- Carries a share of a travelling truck or carriage on a flat guideway, and guides it sideways.
- Datum: x along the guideway, y outward from its running edge, z up from its top.
- Guideway: 25 thick; it overhangs its beam by 35.
- Three bought rollers, 72 diameter and 29 wide: one on top, one below, one on the edge. Studs are 24 mm, or 28 mm with the eccentric collars of the lower and edge rollers, and clamp a 27 mm wall with 36 mm nuts.
- The plate it carries lies at z = 82. It has 17.5 mm holes at x = 40, -55 and -150, y = 38, and a 54 mm access hole at x = -102, y = 36.
- A cable hood passes below, at z = -110.
- Load: 14 kN down, 3 kN sideways.
- 120 a year, for a dusty hall.

One rigid piece should hold all three rollers, so that their seats are placed by machining and not by assembly. Only the lower and edge rollers are then set on the guideway, by their eccentrics, up to 1 mm each way. The block is an L of 70 mm S355 plate, flame-cut and milled in three set-ups.

The leg holds the upper and lower rollers at z = 36 and -61. It ends at z = -100, 10 mm above the hood. The arm reaches to x = -170 and holds the edge roller's upright stud at x = -102, under the access hole, so its eccentric can be set from above. A 12 mm radius eases the inside corner.

Each stud has its 27 mm wall, and behind it a 54 mm counterbore that takes the nut and a socket. Three M16 threads, 32 mm deep, meet the plate's holes. Three 8 mm holes hold the block on the mill.

CAD program (CadQuery, mm):

```python
"""Left roller block."""

import cadquery as cq

PITCH = {5: 0.8, 6: 1, 8: 1.25, 10: 1.5, 12: 1.75, 16: 2, 24: 3}
GUIDE_T = 25
ROLLER_D = 72
ROLLER_STUD = 24
ROLLER_PLAY = 0.02
ECCENTRIC_D = 28
ROLLER_OFF = ROLLER_D / 2 + ROLLER_PLAY
LOAD_SEATS = ((ROLLER_OFF, ROLLER_STUD), (-GUIDE_T - ROLLER_OFF, ECCENTRIC_D))  # above and below the guideway
BLOCK_GAP, BLOCK_T, BLOCK_TOP, BLOCK_DROP = 3, 70, 82, 100
BLOCK_HEEL, BLOCK_LEG, BLOCK_ARM, BLOCK_FILLET = 60, 55, 170, 12
SIDE_ROLLER, STUD_WALL, NUT_BORE, LEAD_IN = 102, 27, 54, 0.5
BLOCK_MID = (BLOCK_ARM - BLOCK_HEEL) / 2
BLOCK_SCREWS = [BLOCK_MID + k * 95 for k in (-1, 0, 1)]
BLOCK_SCREW_OUT = BLOCK_GAP + BLOCK_T / 2
BLOCK_TAP, BLOCK_DRILL = 32, 38
TOOLING_D, BLOCK_TOOLING = 8, [(-40, -12), (40, -12), (150, 20)]  # holes that hold a piece on the mill


def roller_seat(plane, origin, depth, d):
    """From the nut's side, down the plane's y axis: the nut's counterbore, then the stud's H7 seat with its lead-in."""
    shoulder = depth - STUD_WALL
    profile = [
        (0, 0),
        (NUT_BORE / 2, 0),
        (NUT_BORE / 2, -shoulder),
        (d / 2, -shoulder),
        (d / 2, -depth + LEAD_IN),
        (d / 2 + LEAD_IN, -depth),
        (0, -depth),
    ]
    return cq.Workplane(plane, origin=origin).polyline(profile).close().revolve(360, (0, 0), (0, 1))


def roller_block(hand):
    """x along the guideway, y outward from its edge, z up from its top. hand: the way the side roller's arm points."""
    outer = BLOCK_GAP + BLOCK_T
    corners = [(-BLOCK_HEEL, -BLOCK_DROP), (BLOCK_LEG, -BLOCK_DROP), (BLOCK_LEG, BLOCK_GAP), (BLOCK_ARM, BLOCK_GAP), (BLOCK_ARM, BLOCK_TOP), (-BLOCK_HEEL, BLOCK_TOP)]
    piece = (
        cq.Workplane("XZ", origin=(0, outer, 0))
        .polyline([(hand * x, z) for x, z in corners])
        .close()
        .extrude(BLOCK_T)
        .edges("|Y")
        .edges(cq.selectors.NearestToPointSelector((hand * BLOCK_LEG, BLOCK_SCREW_OUT, BLOCK_GAP)))
        .fillet(BLOCK_FILLET)
        .pushPoints([(hand * x, z) for x, z in BLOCK_TOOLING])
        .circle(TOOLING_D / 2)
        .cutBlind(BLOCK_T)
    )
    for z, d in LOAD_SEATS:
        piece = piece.cut(roller_seat("XY", (0, outer, z), BLOCK_T, d))
    piece = piece.cut(roller_seat("XZ", (hand * SIDE_ROLLER, ROLLER_OFF, BLOCK_TOP), BLOCK_TOP - BLOCK_GAP, ECCENTRIC_D))

    screws = [(hand * x, BLOCK_SCREW_OUT) for x in BLOCK_SCREWS]
    return (
        piece.copyWorkplane(cq.Workplane("XY", origin=(0, 0, BLOCK_TOP)))
        .pushPoints(screws)
        .circle(16 / 2)
        .cutBlind(-BLOCK_TAP)
        .pushPoints(screws)
        .circle((16 - PITCH[16]) / 2)
        .cutBlind(-BLOCK_DRILL)
    )


result = roller_block(-1)
```
